The hub joins a rover's servo to its wheel and stays on the servo when a wheel is changed. Datum: the face of the servo's horn, on the axis, outward positive.

Horn: 16 mm across, with a central well 5 mm wide and 1.5 deep, and four 1.6 mm holes on a 12 mm circle for 2 × 6 mm thread-forming screws with 3.5 mm heads. They may enter by 3 mm at most. Round the horn, fixed screw heads stand 1.66 mm above the datum and come as near as 9 mm to the axis.

Wheel: its web has a recess whose floor lies at 30 mm. The recess is 2 mm deep, 24.4 mm round with two flats 19.4 mm apart. Behind it the web is 3 mm thick, with two 2.9 mm holes 15 mm apart, on a middle line parallel to the flats. The wheel must come off from outside with one tool.

Torque is 0.93 N·m at stall; 4.9 N acts on the wheel at 30.5 mm. Four a year.

I print the hub solid in PETG filament, standing on its flange, so the horn's face comes out on top. A 4.6 mm spigot centres it in the horn's well.

The body is 20 mm across and would strike the fixed screw heads at 9 mm radius. A neck of 16 mm for the first 1.8 mm lets the body pass over them.

Four 4 mm bores lead down to a floor of 3.4 mm, so the 6 mm screws enter the horn by 2.6 mm. Their holes are drilled to 2.1 mm after printing. The shanks then drive in shear, 0.93 / (4 × 0.006) = 39 N each, and don't rely on friction.

At the outer end, a flange 24 mm across with flats 19 mm apart fills the wheel's recess and takes the torque. Two M2.5 inserts in the flange hold screws that stay in the hub, so only nuts come off outside. The screws are set in high-strength threadlocker with their heads tight on the inserts; otherwise a nut being run on could turn them back out. Flutes 5.1 mm wide along the body let those screws in from behind.

The part in FreeCAD (millimetres):

```python
"""Hub. Carries the wheel on the servo's horn. The horn's face is z = 0; four deep bores lead to the horn's screws, two flutes to the wheel's."""

import math
import FreeCAD as App
import Part
from FreeCAD import Vector

STUD_D = 2.5
PLAY = 0.2  # on each side
LEAD_IN = 0.4
INSERT_OVER, INSERT_L = 1, 4  # a heat-set insert's hole is this much over its thread
HORN_D = 16
HORN_PCD = 12
HORN_WELL_D = 5
STUD_PITCH = 15
HUB_L, HUB_D, HUB_NECK_L, HUB_SPIGOT_H, HUB_MOUTH = 30, 20, 1.8, 1, 0.3
HUB_FLANGE_D, HUB_FLANGE_T, HUB_FLATS, HUB_FLUTE_W = 24, INSERT_L, 19, 5.1
HUB_BORE_D, HUB_FLOOR_T = 4, 3.4  # a 6 mm screw enters the horn by 2.6 of the 3 that the servo allows
HUB_FIT_D = 2.1  # drilled to size, so that the four shanks drive the hub in shear, 39 N each at stall
HORN_SCREWS = [(HORN_PCD / 2 * math.cos(a), HORN_PCD / 2 * math.sin(a)) for a in map(math.radians, (45, 135, 225, 315))]
STUDS = [(-STUD_PITCH / 2, 0), (STUD_PITCH / 2, 0)]


def hub_flange(play=0):
    """Outline of the hub's flange, whose two flats drive the wheel; with play, of the wheel's seat."""
    r, y = HUB_FLANGE_D / 2 + play, HUB_FLATS / 2 + play
    x = math.sqrt(r**2 - y**2)
    return Part.Face(Part.Wire([
        Part.Arc(Vector(x, -y, 0), Vector(r, 0, 0), Vector(x, y, 0)).toShape(),
        Part.LineSegment(Vector(x, y, 0), Vector(-x, y, 0)).toShape(),
        Part.Arc(Vector(-x, y, 0), Vector(-r, 0, 0), Vector(-x, -y, 0)).toShape(),
        Part.LineSegment(Vector(-x, -y, 0), Vector(x, -y, 0)).toShape(),
    ]))


flange, flange_z, spigot_r = hub_flange(), HUB_L - HUB_FLANGE_T, HORN_WELL_D / 2 - PLAY

# Body below the flange, with the flats carried down its sides
profile = [(0, -HUB_SPIGOT_H), (spigot_r - LEAD_IN, -HUB_SPIGOT_H), (spigot_r, LEAD_IN - HUB_SPIGOT_H), (spigot_r, 0),
           (HORN_D / 2, 0), (HORN_D / 2, HUB_NECK_L), (HUB_D / 2, HUB_NECK_L + (HUB_D - HORN_D) / 2), (HUB_D / 2, flange_z),
           (0, flange_z), (0, -HUB_SPIGOT_H)]
body = Part.Face(Part.makePolygon([Vector(x, 0, z) for x, z in profile])).revolve(Vector(0, 0, 0), Vector(0, 0, 1), 360)
body = body.common(flange.translated(Vector(0, 0, -HUB_L)).extrude(Vector(0, 0, 2 * HUB_L)))

# Flange, chamfered around its top
plate = flange.translated(Vector(0, 0, flange_z)).extrude(Vector(0, 0, HUB_FLANGE_T))
plate = plate.makeChamfer(LEAD_IN, [e for e in plate.Edges if e.CenterOfMass.z > HUB_L - 0.01])
hub = body.fuse(plate)

# Flutes, round on the inside and open to the outside
x, w = STUD_PITCH / 2, HUB_FLUTE_W / 2
flute = Part.Face(Part.Wire([
    Part.Arc(Vector(x, w, 0), Vector(x - w, 0, 0), Vector(x, -w, 0)).toShape(),
    Part.LineSegment(Vector(x, -w, 0), Vector(x + HUB_FLUTE_W, -w, 0)).toShape(),
    Part.LineSegment(Vector(x + HUB_FLUTE_W, -w, 0), Vector(x + HUB_FLUTE_W, w, 0)).toShape(),
    Part.LineSegment(Vector(x + HUB_FLUTE_W, w, 0), Vector(x, w, 0)).toShape(),
])).extrude(Vector(0, 0, flange_z))
hub = hub.cut(flute).cut(flute.rotated(Vector(0, 0, 0), Vector(0, 0, 1), 180))

# Screw holes with their bores, and the inserts' holes
for x, y in HORN_SCREWS:
    hub = hub.cut(Part.makeCylinder(HUB_BORE_D / 2, HUB_L - HUB_FLOOR_T, Vector(x, y, HUB_FLOOR_T)))
    hub = hub.cut(Part.makeCylinder(HUB_FIT_D / 2, HUB_L, Vector(x, y, 0)))
for x, y in STUDS:
    hub = hub.cut(Part.makeCylinder((STUD_D + INSERT_OVER) / 2, HUB_FLANGE_T, Vector(x, y, flange_z)))
hub = hub.removeSplitter()

# Mouths of the holes: the full circles on the top face
mouths = [e for e in hub.Edges if e.CenterOfMass.z > HUB_L - 0.01 and len(e.Vertexes) == 1]
hub = hub.makeChamfer(HUB_MOUTH, mouths)

result = hub
Part.show(result)
```
